- Fills the gap on a pivot between the two feet of a forked aluminium link, so that the feet can't be squeezed together and the axle is covered.
- The axle is 7 mm in diameter.
- The feet are 12.4 mm apart. A polymer bush, 8 mm outside, ends flush with each inner face.
- The fork's crotch is 7.5 mm above the axle's centre.
- The link swings through 35°, and the spacer must not brake it.
- Part of a child's prosthetic knee: damp, some dirt, 1,000 a year.

This is a plain tube, so I turn it from 303 stainless bar, which cuts freely and stands the damp.

It is 12.3 mm long in the 12.4 mm gap. That 0.1 mm lets the link swing freely, yet stops the feet almost at once if something squeezes them. The 7.1 mm bore slides over the axle.

Outside it is 9 mm. After the 0.3 mm chamfers, the end faces are still 8.4 mm across, so they cover the whole end of each 8 mm bush and reach the aluminium round it. That is well inside the room below the crotch.

The model, in build123d:

```python
"""Spacer."""

from functools import cache
from build123d import *

LEAD_IN = 0.3
SPACER_D = 9
SPACER_BORE = 7.1
REAR_FOOT_IN = 6.2
UP = (Align.CENTER, Align.CENTER, Align.MIN)


def tube(outer, inner, length, lead=0.0):
    """From z = 0 up, with a lead-in at both ends."""
    with BuildPart() as piece:
        Cylinder(outer / 2, length, align=UP)
        if lead:
            chamfer(piece.edges().filter_by(GeomType.CIRCLE), lead)
        Cylinder(inner / 2, length, align=UP, mode=Mode.SUBTRACT)
    return piece.part


@cache
def make_spacer():
    return tube(SPACER_D, SPACER_BORE, 2 * REAR_FOOT_IN - 0.1, LEAD_IN)


result = make_spacer()
```
